Work table of a band saw that cuts bar. Datum: swivel axis at table height; x rearward, bar along y, z up.
- Fixed jaw face: x 0. The blade passes there at y 0, turns 0 to 60° and sinks to z -10. Bar lies at +y, the offcut at -y.
- Below: a 140 mm hub at z -54 and an M20 spindle, 24 mm tall. The hub's swivel arm turns with the blade, from rearward at 0° to under the bar's side at 60°, where its top is at z -68.
- Moving jaw: along x on a 60° dovetail, 8 high, 54 wide at its foot, centred on y 91; opens 213. Clamps with 4 kN.
- Its screw's nut, 34 x 28 mm: x -372 to -340, y 91, z -11.
- Front support: two M8 at x -380, y 64 and 118, z -22.
- On y -75: 14.3 mm stop rod at (-5, -26), pointer screws M4 at (-10, -49), (2, -49).
- 1,000 N of bar, up to 170 mm round or square, or 210 x 100 mm; coolant, chips.
- 2,000 a year.

Clamping tries to spread the jaws, so fixed jaw and vise bed are one casting and no joint between them carries the 4 kN. Grey iron suits it: it is stiff, wears well as a slideway, and sand moulds pay at 2,000 a year.

The worst load is a 170 mm round bar, which bears on the jaw's top edge, 82 mm up. The bed then bends under 4,000 N x 101 mm. Its weakest cored section has 9,700 mm³, which gives about 42 N/mm², and the direct pull on its 1,600 mm² adds 2.5. The fixed jaw's foot, 17 mm thick, bears the most: 4,000 N x 82 mm on 5,500 mm³ is about 60 N/mm². Common grey iron breaks near 200. The pockets cored from below therefore save iron without harm.

The blade sinks 10 mm below the work, at any angle. Under its sweep the table therefore falls away as a shallow cone, from 12 mm deep at the axis to 30 mm at its edge. It clears the teeth and sheds coolant. The bar's jaw is bevelled at 62° to let the blade through at full mitre.

A groove along the bed gives the vise screw its way, and three holes drain it. Underside, bed, jaw faces and dovetail are milled.

The model, in build123d:

```python
"""Table."""

from math import acos, degrees, radians, sqrt, tan
from build123d import *

CUT, CLIP = Mode.SUBTRACT, Mode.INTERSECT
SHEET_THICK = 3.04
DRAFT, POCKET_DRAFT, STOCK, CAST_FILLET = 1.2, 2, 3, 3  # of the sand castings; STOCK is machined off
STAND_H = 626
TRAY_FRONT = -386
DECK_H = 146
SUPPORT_SCREW_Y = 27
DECK_Z, WORK_Z = STAND_H + DECK_H, 890
HUB_TOP = 64
TABLE_THREAD = 20
MITRE_RANGE = 60
SPINDLE_SOCKET = 28
TABLE_D, TABLE_UNDER, CONE_Z, LAND_UNDER, LEDGE_X = 140, DECK_Z + HUB_TOP - WORK_Z, (-30, -12), -44, -26
JAW_H, JAW_STEP_H, JAW_BACK, FAR_JAW_Y, NEAR_JAW_Y = 82, 44, (20, 10), (7, 102, 133), (-75, -25)
VISE_Y, VISE_Z, BED_FRONT, BED_HALF, BED_UNDER = 91, -11, TRAY_FRONT + 2 * SHEET_THICK, 39, -38
BED_FEET_X = [(BED_FRONT - 12, -352), (-292, -259), (-168, -135)]
DOVETAIL_H = 8
DOVETAIL_ROOT = 27
DOVETAIL_ANGLE = 60
DOVETAIL_END = -74
DOVETAIL_RUN_OUT = 32
TABLE_PARTING = -34
TABLE_DRAIN_D, TABLE_DRAIN_XY = 6.6, [(-320, VISE_Y), (-210, VISE_Y), (-90, VISE_Y)]  # drain the coolant, and hold the table on its fixture
VISE_NUT_X = (-372, -340)
BED_SCREW_Z = -22
VISE_NUT_HALF = (17, 14)
STOP_ROD_D = 14.287
STOP_ROD_X = -5
STOP_ROD_Z = -26
STOP_ROD_Y = (-388, -45)
STOP_SCREW_Y = -63
POINTER_X, POINTER_Z, POINTER_PITCH = -4, -49, 12


def spot(frame, *point):
    return (frame * Pos(*point)).position


def way(frame, *direction):
    return spot(frame, *direction) - frame.position


def across(axis, start, end, frame):
    low, high = sorted((start, end))
    plane = {"X": Plane.YZ.offset(low), "Y": Plane.XZ.offset(-high), "Z": Plane.XY.offset(low)}[axis]
    return Plane(frame * plane.location) if frame else plane


def outline(points, radius=0):
    """A polygon as a face; a third number in a point is that corner's radius."""
    flat = [p[:2] for p in points]
    area = sum(a[0] * b[1] - a[1] * b[0] for a, b in zip(flat, flat[1:] + flat[:1]))
    face = Face(Wire.make_polygon(flat if area > 0 else flat[::-1]))
    for p in points:
        if r := p[2] if len(p) > 2 else radius:
            face = face.fillet_2d(r, [face.vertices().sort_by_distance((*p[:2], 0))[0]])
    return face


def prism(axis, points, start, end, mode=Mode.ADD, radius=0, frame=None):
    with BuildSketch(across(axis, start, end, frame)) as section:
        add(outline(points, radius))
    extrude(section.sketch, abs(end - start), mode=mode)


def drafted(axis, section, parting, ends, mode=Mode.ADD, radius=0, draft=DRAFT, frame=None, edge=0):
    """A section (points or a face) that narrows by the draft from the parting to each of ends, where its edge may be rounded."""
    plane = across(axis, parting, parting, frame)
    face = plane * (outline(section, radius) if isinstance(section, list) else section)
    halves = []
    for end in ends:
        out = plane.z_dir * (parting - end if axis == "Y" else end - parting)
        half = Solid.extrude(face, out)
        half = half.draft([f for f in half.faces() if abs(f.normal_at().dot(out)) < 1e-3], Plane(plane.origin, z_dir=out), draft)
        halves.append(half.fillet(edge, half.faces().sort_by(Axis(plane.origin, out))[-1].edges()) if edge else half)
    add(halves[0].fuse(*halves[1:]) if halves[1:] else halves[0], mode=mode)


def oblong(a, b):
    return [(a[0], b[0]), (a[1], b[0]), (a[1], b[1]), (a[0], b[1])]


def block(x, y, z, mode=Mode.ADD, radius=0, axis="Z", frame=None):
    a, b, c = {"X": (y, z, x), "Y": (x, z, y), "Z": (x, y, z)}[axis]
    prism(axis, oblong(a, b), *c, mode, radius, frame)


def boss(axis, d, start, end, places=((0, 0),), mode=Mode.ADD, frame=None):
    with BuildSketch(across(axis, start, end, frame)) as section:
        with Locations(*places):
            Circle(d / 2)
    extrude(section.sketch, abs(end - start), mode=mode)


def holes(axis, d, start, end, places=((0, 0),), frame=None):
    boss(axis, d, start, end, places, CUT, frame)


def turned(profile, mode=Mode.ADD, frame=None, arc=360):
    """Revolves (radius, z) points about z."""
    frame = frame or Location()
    with BuildSketch(Plane(frame * Plane.XZ.location)) as section:
        add(outline(profile))
    revolve(section.sketch, Axis(frame.position, way(frame, 0, 0, 1)), arc, mode=mode)


def blend(axis, sections, mode=Mode.ADD, frame=None):
    """A ruled loft through (place, points) sections."""
    loft([across(axis, place, place, frame) * outline(points) for place, points in sections], ruled=True, mode=mode)


def root_fillet(casting, radius=CAST_FILLET):
    """Rounds the inside corners where the last feature meets the casting."""
    sides = {}
    for face in casting.faces():
        for edge in face.edges():
            sides.setdefault(edge, []).append((face, edge))

    def hollow(edge):
        (face, run), (other, _) = sides[edge][0], sides[edge][-1]
        a, b = face.normal_at(edge @ 0.5), other.normal_at(edge @ 0.5)
        return (a - b).length > 0.25 and a.cross(b).dot(run % 0.5) < 0

    fillet(sorted(filter(hollow, casting.edges(Select.LAST)), key=lambda edge: [round(v, 2) for v in edge @ 0.5]), radius)


POINTER_SCREW_XZ = [(POINTER_X + side * POINTER_PITCH / 2, POINTER_Z) for side in (-1, 1)]


def dovetail(play=0):
    top = DOVETAIL_ROOT + DOVETAIL_H / tan(radians(DOVETAIL_ANGLE))
    return [(DOVETAIL_ROOT + play, -DOVETAIL_H), (top + play, 0)]


def table_hollows():
    with BuildPart() as hollows:  # cored from below
        for x in ((-340, -304), (-247, -180), (-123, -87)):
            for y in (VISE_Y - 32, VISE_Y + 18):
                drafted("Z", oblong(x, (y, y + 14)), BED_UNDER, [-17], radius=5, draft=POCKET_DRAFT, edge=CAST_FILLET)
        drafted("Z", oblong((-32, 11), (TABLE_D / 2 + 8, FAR_JAW_Y[2] - 9)), LAND_UNDER, [-14], radius=6, draft=POCKET_DRAFT, edge=CAST_FILLET)
    return hollows.part


def table_plan():
    """The disc runs out along its tangents to the near jaw and to the land."""
    r, face, far, front = TABLE_D / 2, NEAR_JAW_Y[0] + 0.5, FAR_JAW_Y[2], BED_FRONT - STOCK - 1
    corners = [Vector(x, face) for x in (LEDGE_X, JAW_BACK[0])]
    touches = [(corner.normalized() * r).rotate(Axis.Z, side * degrees(acos(r / corner.length))) for corner, side in zip(corners, (-1, 1))]
    heel, armpit = (JAW_BACK[0], sqrt(r ** 2 - JAW_BACK[0] ** 2)), (-r, VISE_Y - BED_HALF)
    with BuildSketch(mode=Mode.PRIVATE) as plan:
        with BuildLine():
            RadiusArc((-r, 0), touches[0], -r)
            Polyline(touches[0], *corners, touches[1])
            RadiusArc(touches[1], heel, -r)
            Polyline(heel, (JAW_BACK[0], far), (10 - r, far), (-10 - r, VISE_Y + BED_HALF), (front, VISE_Y + BED_HALF), (front, armpit[1]), armpit, (-r, 0))
        make_face()
        fillet([plan.vertices().sort_by_distance(point)[0] for point in (*corners, heel, armpit)], 6)
    return plan.face()


def table_casting():
    near, far, r, part, low, (rim, apex) = NEAR_JAW_Y, FAR_JAW_Y, TABLE_D / 2, TABLE_PARTING, TABLE_UNDER - STOCK, CONE_Z
    under, slope = 2 * low, (JAW_BACK[0] - JAW_BACK[1]) / (JAW_H - part)
    jaw = [(JAW_BACK[0] - 0.5 + (part - under) * slope, under), (JAW_BACK[1], JAW_H, 2), (-STOCK, JAW_H), (-STOCK - 2, STOCK, CAST_FILLET)]
    feet = [(x, z, 6) for start, end in BED_FEET_X for x, z in ((start - 7, BED_UNDER), (start, LAND_UNDER), (end, LAND_UNDER), (end + 7, BED_UNDER))]
    with BuildPart() as table:
        turned([(0, under - 1), (3 * r, under - 1), (3 * r, 3 * rim - 2 * apex - 5), (8, apex, 20), (0, apex)])  # the cone clears the blade at every mitre
        with BuildPart():  # land for the stock, and far jaw
            prism("Y", [*jaw, (-r - 20, STOCK), (-r - 20, under)], 0, 2 * r)
            prism("X", [(far[0] - 5, under), (2 * r, under), (2 * r, JAW_STEP_H), (far[1], JAW_STEP_H, 3), (far[1] - 1, JAW_H + 1), (far[0] + 2, JAW_H + 1), (far[0], 0, 5), (far[0] - 3, -6)], -2 * r, r, CLIP)
            blend("Z", [(z, [(x, 0), (x + 40, 0), (x + 40, 40 * tan(radians(MITRE_RANGE + 2)))]) for z, x in ((under, -1), (JAW_H, -4.5))], CUT)
        root_fillet(table)
        with BuildPart():  # near jaw, with its ledge for the offcut
            prism("Y", [*jaw, (-r, STOCK), (-r, under)], near[0] - 15, 0)
            drafted("Z", [(LEDGE_X - 5, near[0] - 10), (r, near[0] - 10), (r, near[1] + 3), (-STOCK - 7, near[1] + 3)], under, [JAW_H + 1], CLIP)
        root_fillet(table)
        blend("Y", [(y, [(x, -14), (x + by, STOCK + 0.1), (x, STOCK + 0.1)]) for y, x, by in ((near[0], LEDGE_X - 1, 11), (near[1] + 2, -STOCK - 7, 2))], CUT)  # bevel of the ledge
        block((BED_FRONT - 10, -r), (VISE_Y - BED_HALF - 10, 2 * r), (under, STOCK))  # bed
        drafted("Z", table_plan(), part, [low, JAW_H + 1], CLIP)
        prism("Y", [*feet, (-r - 12, BED_UNDER, 6), (-r - 5, LAND_UNDER, 6), (-r + 10, LAND_UNDER), (-r + 10, low), (BED_FRONT - 30, low), (BED_FRONT - 30, BED_UNDER)], VISE_Y - BED_HALF - 7, 2 * r, CUT)  # clamping feet
        turned([(r + 0.2, low), (2.5 * r, low), (2.5 * r, LAND_UNDER), (r + 0.5, LAND_UNDER, CAST_FILLET)], CUT, Rot(0, 0, 30), 170)  # the swivel arm passes under the land
        drafted("Z", oblong((POINTER_X - 12, POINTER_X + 12), (near[0] - STOCK, near[1])), part, [low])  # pad for the pointer
        drafted("Z", oblong((BED_FRONT - 30, -42), (VISE_Y - 12, VISE_Y + 12)), STOCK, [VISE_Z - 12], CUT, 10, POCKET_DRAFT, edge=CAST_FILLET)  # way of the screw
        add(table_hollows(), mode=CUT)
    return table.part


(root, floor), (lip, _), cutter = *dovetail(), DOVETAIL_RUN_OUT / 2
with BuildPart() as table:
    add(table_casting())
    holes("Z", 2 * TABLE_D, TABLE_UNDER - STOCK, TABLE_UNDER)
    block((BED_FRONT - 10, 0), (NEAR_JAW_Y[0], FAR_JAW_Y[2]), (0, JAW_H), CUT)
    block((BED_FRONT - 10, BED_FRONT), (0, FAR_JAW_Y[2]), (TABLE_UNDER, 0), CUT)
    block((-20, 20), (NEAR_JAW_Y[0] - 10, NEAR_JAW_Y[0]), (TABLE_UNDER, 0), CUT)
    for side in (-1, 1):
        prism("X", [(VISE_Y + side * y, z) for y, z in (*dovetail(), (BED_HALF + 1, 0), (BED_HALF + 1, floor))], BED_FRONT, DOVETAIL_END, CUT)
        turned([(0, floor), (cutter, floor), (cutter + root - lip, 0), (0, 0)], CUT, Pos(DOVETAIL_END, VISE_Y + side * (root + cutter), 0))
        holes("Z", DOVETAIL_RUN_OUT, floor, 0, [(DOVETAIL_END + 0.5, VISE_Y + side * (lip + 0.3 + cutter))])
    holes("Z", TABLE_DRAIN_D, TABLE_UNDER, 0, TABLE_DRAIN_XY)
    block(VISE_NUT_X, (VISE_Y - VISE_NUT_HALF[0], VISE_Y + VISE_NUT_HALF[0]), (VISE_Z - VISE_NUT_HALF[1], 0), CUT, 5)  # pocket for the nut
    holes("X", 8, BED_FRONT, BED_FRONT + 18, [(VISE_Y + side * SUPPORT_SCREW_Y, BED_SCREW_Z) for side in (-1, 1)])
    holes("Z", TABLE_THREAD, TABLE_UNDER, TABLE_UNDER + SPINDLE_SOCKET)
    holes("Y", STOP_ROD_D + 0.03, NEAR_JAW_Y[0], STOP_ROD_Y[1] + 1, [(STOP_ROD_X, STOP_ROD_Z)])
    holes("Z", 6, STOP_ROD_Z, 0, [(STOP_ROD_X, STOP_SCREW_Y)])
    holes("Y", 4, NEAR_JAW_Y[0], NEAR_JAW_Y[0] + 9.5, POINTER_SCREW_XZ)

result = table.part
```
